Outer half of a toy robot's left arm and glove, with half the thumb. Origin: the shoulder's axis in the arm's seam; x outward, y to the back, z up; mm.

- Inner half: meets it at x = 0. Two of its ribs cross the seam, at y = ±3.5 to ±5.3, as far as x = 8 between z = −7 and −28.
- Shoulder cover: wraps the upper arm beyond about x = 11 and above about z = −13, down to the cuff near z = −50. Its 3 mm peg points inward at y = 0, z = −42, with its tip at x = 8.6.
- Fingers: hinge on a 2 mm steel pin along y, at x = 14.7, z = −96. Their lever is 8 wide about y = −5.5 and rises 10 above the pin. When shut, its back must stop at x = 15.5 against a spring of 22 N mm. The fingers open outward by 30°.
- Abuse: 69 N outward on the hand at z = −96.
- Yearly: 100,000.

The shape is free-form and thin-walled, so it is an ABS moulding, open at the seam, with 2 mm walls. Where the shoulder cover hides it, the wall is flat and 1.6 mm thick, with a 3.1 mm hole for the cover's peg.

The hinge lies wholly in this half, so the seam cannot upset it. Two cheeks, 2 mm thick and 8.4 mm apart at the pin, guide the lever. The pin is pressed into a 1.94 mm hole that runs through both and out at the back, where the pin goes in. A block behind the lever's top stops the shut fingers.

Two bosses take screws from the inner side, at z = −22 and −62. If all 69 N pulls on this half, the lower screw holds 69 × 74/40 = 128 N, which needs a test.

The upper boss stands between the inner half's ribs, and a notch in the top lets those ribs through. The thumb is cored from the seam. A plain slot, 2.2 mm deep and up to z = −84, would leave about 3.5 mm of plastic outside it and 5 mm above it, against walls of 2 mm, and the thumb would sink there. So the core follows the thumb's skin at about 2 mm, from z = −104 near the tip to z = −74 at the root, and leaves about 2.5 mm at these two ends. It opens into the glove's hollow above z = −91. Below that it stops short of the glove's front wall, which it would otherwise thin to an edge.

The model, in build123d:

```python
"""Left arm outer."""

import math
from bisect import bisect
from collections import namedtuple
from itertools import accumulate
from build123d import *

Row = namedtuple("Row", "z w d n mid dip groove rise tilt skew", defaults=(0, 0, 0, 0, 0, 0))
WALL, THIN = 2.0, 1.6  # shells; ribs and small pieces
DRAFT, RIB_DRAFT, LEAN = 1.0, 0.6, 1.5  # degrees: faces, ribs and posts, shells at their parting
SHUT_OFF = 3  # degrees: the edges of windows and notches, where a mould's halves close on each other
CORNER_R = 1.0
SCREW_D = 2.6
PILOT_D = 2.05
BOSS_D = 5.4
PRESS_D = 1.94
LOBE_X, VALLEY_W = 24, 3.8
GLOVE = [(-101, 13, -5.5, 0, 19.8, 4, 1, 3), (-97.5, 13.5, -5.5, 0, 21.7, 4, 2.2, 3), (-92.5, 13.6, -5.3, 0, 20.6, 3.8, 6, 2.8), (-87, 13.7, -4.9, 0, 18.7, 3.5, 10.8, 2.6),
         (-82.5, 13.8, -4.4, 0, 17.3, 3.2, 12.2, 2.6), (-75, 14, -3.4, 0.03, 16, 2.9, 10.3, 2.7), (-62, 15.7, -1.5, 0.11, 16.2, 2.9, 11.2, 2.9), (-50.5, 17, 0, 0.16, 16.8, 2.9, 12.6, 3)]
UPPER_ARM = [(-58, 14.4, -0.3, 0, 14.6, 2.6, 10.3, 2.9), (-37, 16.2, 0, 0, 16.4, 2.6, 11.1, 3), (-22, 16.4, 0, 0, 15.8, 2.7, 10.3, 3.6), (-8, 16.6, 0, 0, 16, 2.7, 9.6, 4.5)]
THUMB = [(-106.4, 1.4, -22.3, 0, 1.5, 2.2, 1.5, 2.2), (-105, 2.8, -22.2, 0, 3, 2.3, 3, 2.3), (-100, 3.4, -21.6, 0, 4.2, 2.4, 4.2, 2.4), (-93, 4.6, -19.8, 0, 5.3, 2.4, 5.4, 2.3),
         (-86, 6.2, -16.8, 0, 5.8, 2.4, 7.6, 2), (-79, 6.2, -13.6, 0, 4.4, 2, 7.4, 1.9), (-71, 4, -12.4, 0, 1.8, 2, 3, 1.9)]
PALM_Z, KNUCKLE_RIM = -96, [(-1, -96), (6, -97), (12, -98.7), (25, -99.4)]
COVER_EDGE = [(-14, -10.8), (11.6, -14.2), (10.4, -62)]
COVER_EDGE_R = 9.5
COVER_PEG_Z = -42
COVER_PEG_D = 3
ARM_SCREWS = [(0, -22), (1, -62)]
ARM_RIB_Y, ARM_RIB = (3.5, 5.3), [(-14, 4.5), (0, 4), (8, -7), (8, -28), (-6, -57), (-14, -58)]  # the inner half's two deep ribs, from the shoulder down the arm
HAND_Y = -5.5
KNUCKLE = (14.7, -96)
LEVER_W = 8
LEVER_L = 10
X, Y, Z = Vector(1, 0, 0), Vector(0, 1, 0), Vector(0, 0, 1)
FAR = 70  # further than any wall lies from its parting


def slope(degrees):
    return math.tan(math.radians(degrees))


def row_at(rows, z):
    """The level at height z, on curves that pass through the rows and never overshoot them."""
    rates = [[(v - u) / (b.z - a.z) for u, v in zip(a, b)] for a, b in zip(rows, rows[1:])]
    slopes = [rates[0], *([2 * p * q / (p + q) if p * q > 0 else 0 for p, q in zip(a, b)] for a, b in zip(rates, rates[1:])), rates[-1]]
    k = min(max(bisect([r.z for r in rows], z) - 1, 0), len(rows) - 2)
    h = rows[k + 1].z - rows[k].z
    t = min(max((z - rows[k].z) / h, 0), 1)
    return Row(*((1 + 2 * t) * (1 - t) ** 2 * a + t * (1 - t) ** 2 * h * p + t * t * (3 - 2 * t) * b + t * t * (t - 1) * h * q
                 for a, b, p, q in zip(rows[k], rows[k + 1], slopes[k], slopes[k + 1])))._replace(z=z)


def grown(rows, z, grow):
    """That level, moved out by grow square to the surface."""
    row, a, b = (row_at(rows, z + step) for step in (0, -1, 1))
    return row._replace(w=row.w + grow * min(math.hypot(1, (b.w - a.w) / 2), 1.3), d=row.d + grow * min(math.hypot(1, (b.d - a.d) / 2), 1.3))


def levels(rows, grow=0.0, low=None, high=None, count=12):
    """Levels at even steps along the outline: a loft through uneven ones bulges."""
    low, high = rows[0].z if low is None else low, rows[-1].z if high is None else high
    fine = [row_at(rows, low + (high - low) * k / 200) for k in range(201)]
    run = [0, *accumulate(math.hypot(b.z - a.z, max(abs(b.w - a.w), abs(b.d - a.d))) for a, b in zip(fine, fine[1:]))]
    spots = [(bisect(run, s := run[-1] * k / (count - 1)) - 1, s) for k in range(1, count - 1)]
    heights = [low, *(fine[i].z + (high - low) / 200 * (s - run[i]) / (run[i + 1] - run[i]) for i, s in spots), high]
    return [grown(rows, z, grow) for z in heights]


def arch(row, start, end, steps):
    """Part of a level's outline, between two angles from the parting; it leans in from there by the draft."""
    def point(t):
        r = (abs(math.cos(t)) ** row.n + abs(math.sin(t)) ** row.n) ** (-1 / row.n)
        y = row.d * r * abs(math.sin(t))
        x = (row.w - slope(LEAN) * y) * r * math.cos(t)
        y -= row.dip * max(1 - abs(x) / LOBE_X, 0) ** 2.5
        return Vector(row.mid + x, -y, row.z + row.rise * (x / row.w) ** 2 + row.tilt * y + row.skew * (row.mid + x))

    step = (end - start) / steps
    ways = [(point(start + step / 100) - point(start)) * 100, (point(end) - point(end - step / 100)) * 100]
    return Edge.make_spline([point(start + step * k) for k in range(steps + 1)], ways, parameters=list(range(steps + 1)), scale=False)


def outline(row):
    if not row.dip:
        return Wire([arch(row, 0, math.pi, 18)])
    edge = math.acos(VALLEY_W / 2 / row.w)
    right, left = arch(row, 0, edge, 11), arch(row, math.pi - edge, math.pi, 11)
    floor = [end + Vector(side * 0.8, 1, -row.tilt) * row.groove for end, side in ((right @ 1, -1), (left @ 0, 1)) if row.groove]
    return Wire([right, *Wire.make_polygon([right @ 1, *floor, left @ 0], close=False).edges(), left])


def skin(*bands):
    """The solid half body ahead of the XZ plane. Each band of levels is one smooth surface; bands meet in a crease."""
    wires = [[outline(row) for row in band] for band in bands]
    faces = [face for band in wires for face in Shell.make_loft(band).faces()]
    ends = [wires[0][0], wires[-1][-1]]
    chords = [Edge.make_line(end @ 0, end @ 1) for end in ends]
    rim = [edge for face in faces for edge in face.edges() if all(abs((edge @ t).Y) < 1e-5 for t in (0, 0.5, 1))]
    caps = [Face(Wire([*end.edges(), chord])) for end, chord in zip(ends, chords)]
    return Solid(Shell([*faces, *caps, Face(Wire(rim + chords))]))


def peg(at, way, d, length, draft=0.0):
    """A round peg or hole, d across at its start, that widens by the draft."""
    plane = Plane(at, z_dir=way)
    return Solid.make_cone(d / 2, d / 2 + length * slope(draft), length, plane) if draft else Solid.make_cylinder(d / 2, length, plane)


def shape(points, radius=0.0, inset=0.0):
    """A polygon on the XY plane, moved in by inset, with its corners rounded."""
    corners = [Vector(*p) for p in points]
    if sum(a.cross(b).Z for a, b in zip(corners, corners[1:] + corners[:1])) < 0:
        corners.reverse()
    normals = [Z.cross(b - a).normalized() for a, b in zip(corners, corners[1:] + corners[:1])]
    face = Face(Wire.make_polygon([p + (a + b) * inset / (1 + a.dot(b)) for p, a, b in zip(corners, normals[-1:] + normals, normals)]))
    return face.fillet_2d(radius, face.vertices()) if radius else face


def oblong(x0, x1, y0, y1, radius=0.0):
    return shape([(x0, y0), (x1, y0), (x1, y1), (x0, y1)], radius)


def prism(face, plane, start, end, draft=0.0):
    """An outline drawn along the plane's normal from start to end, narrowing on its way by the draft."""
    way = face.normal_at() * abs(end - start)
    solid = Solid.extrude_taper(face, way, draft) if draft else Solid.extrude(face, way)
    return plane.offset(start) * (solid if solid.center().Z * (end - start) > 0 else solid.mirror(Plane.XY))


def lies_on(edge, plane):
    return all(abs((edge @ t - plane.origin).dot(plane.z_dir)) < 1e-3 for t in (0, 0.5, 1))


def roots(builder, parting=Plane.XZ):
    """The edges where the last feature meets what was there, other than in the parting."""
    return [edge for edge in builder.edges(Select.NEW) if not lies_on(edge, parting)]


def turned(points, arc=360, axis=Axis.Z, plane=Plane.XZ):
    """A polygon of radii and heights, revolved."""
    return Solid.revolve(plane * shape(points), arc, axis)


def pilot_hole(depth):
    """The hole for a tapping screw, with its lead-in."""
    mouth = PILOT_D / 2 + 0.05
    return turned([(0, -0.1), (SCREW_D / 2 + 0.1, -0.1), (mouth, 0.5), (mouth - depth * slope(RIB_DRAFT), depth), (0, depth)])


def arm_rows(table, side):
    """The levels of an arm's outer (1) or inner (-1) half."""
    return [Row(z, w, *(sizes[:2] if side > 0 else sizes[2:]), mid, skew=skew) for z, w, mid, skew, *sizes in table]


def sideways(solid, side):
    """A half body turned to stand out along +X or -X."""
    solid = solid.rotate(Axis.Z, 90)
    return solid if side > 0 else solid.mirror(Plane.YZ)


def under_cover(inset=0.0):
    """What the shoulder cover leaves bare."""
    face = shape([*COVER_EDGE, (COVER_EDGE[2][0], -120), (COVER_EDGE[0][0], -120)], inset=inset)
    corner = face.vertices().sort_by_distance(COVER_EDGE[1] + (0,))[0]
    return prism(face.fillet_2d(COVER_EDGE_R - inset, [corner]), Plane.XZ, -FAR / 2, FAR / 2)


def glove_form(side, grow=0.0):
    rows = arm_rows(GLOVE, side)
    low = PALM_Z - grow if side < 0 else rows[0].z - grow / 10
    band = levels(rows, grow, low, rows[-1].z + grow, 16)
    band[0], band[-1] = band[0]._replace(tilt=0.03 * (side < 0)), band[-1]._replace(tilt=-0.02)
    return sideways(skin(band), side)


def upper_arm_form(side, grow=0.0):
    rows = arm_rows(UPPER_ARM, side)
    return sideways(skin(levels(rows, grow, count=7)), side)


def thumb(side):
    """Half of the thumb, and the core that hollows it out to an even wall."""
    # The arm's seam runs straight through the thumb, not round it
    rows = arm_rows(THUMB, side)
    band, core = levels(rows, count=14), levels(rows, -WALL, -104, -74)
    band[0], core[0], core[-1] = band[0]._replace(tilt=0.05), core[0]._replace(tilt=0.05), core[-1]._replace(tilt=-0.05)
    # The core opens into the glove above z = -91; below that it would thin the glove's front wall to an edge
    front = prism(oblong(-18.9, -10, -106, -91), Plane.YZ, -side, side * 9, -DRAFT)
    return sideways(skin(band), side), sideways(skin(core), side) - front


def knuckle_hole():
    return peg((KNUCKLE[0], HAND_Y - LEVER_W / 2 - 2.7, KNUCKLE[1]), Y, PRESS_D, 30)


def knuckle_rim():
    return prism(shape([*KNUCKLE_RIM, (KNUCKLE_RIM[-1][0], -120), (KNUCKLE_RIM[0][0], -120)]), Plane.XZ, -FAR / 2, FAR / 2)


def rib_notch():
    """Where the inner half's ribs pass through the top of the outer half."""
    return prism(oblong(0.05 - ARM_RIB_Y[1], ARM_RIB_Y[1] - 0.05, ARM_SCREWS[0][1] + BOSS_D / 2 + 1, 0), Plane.YZ, ARM_RIB[2][0] + 0.3, -1, -SHUT_OFF)


LEVER_BACK = KNUCKLE[0] + 0.8

x, z = KNUCKLE
half_thumb, thumb_core = thumb(1)
with BuildPart() as room:
    add(upper_arm_form(1, -WALL))
    add(under_cover(THIN), mode=Mode.INTERSECT)
    fillet([edge for edge in roots(room, Plane.YZ) if edge.center().Z > UPPER_ARM[0][0] + 1], CORNER_R)
    add(glove_form(1, -WALL))
    add([peg((0, y, z), X, BOSS_D, 30, RIB_DRAFT) for y, z in ARM_SCREWS], mode=Mode.SUBTRACT)
    add([prism(oblong(y - 1.1, y + 1.1, z - 5, z + 2.9), Plane.YZ, 24, x - 2.8, RIB_DRAFT) for y in (HAND_Y - LEVER_W / 2 - 1.2, HAND_Y + LEVER_W / 2 + 1.2)], mode=Mode.SUBTRACT)
    add(prism(oblong(HAND_Y - 2, HAND_Y + 2, z + LEVER_L - 2, z + LEVER_L + 2), Plane.YZ, 22, LEVER_BACK, DRAFT), mode=Mode.SUBTRACT)  # the stop of the shut fingers
with BuildPart() as arm:
    add([glove_form(1), upper_arm_form(1) & under_cover()])
    add([room.part, knuckle_rim()], mode=Mode.SUBTRACT)
    add(half_thumb - room.part)
    add([thumb_core, rib_notch(), knuckle_hole(), peg((8, 0, COVER_PEG_Z), X, COVER_PEG_D + 0.1, 5)], mode=Mode.SUBTRACT)
    add([Plane((0, y, z), z_dir=X) * pilot_hole(depth) for (y, z), depth in zip(ARM_SCREWS, (8, 13))], mode=Mode.SUBTRACT)

result = arm.part
```
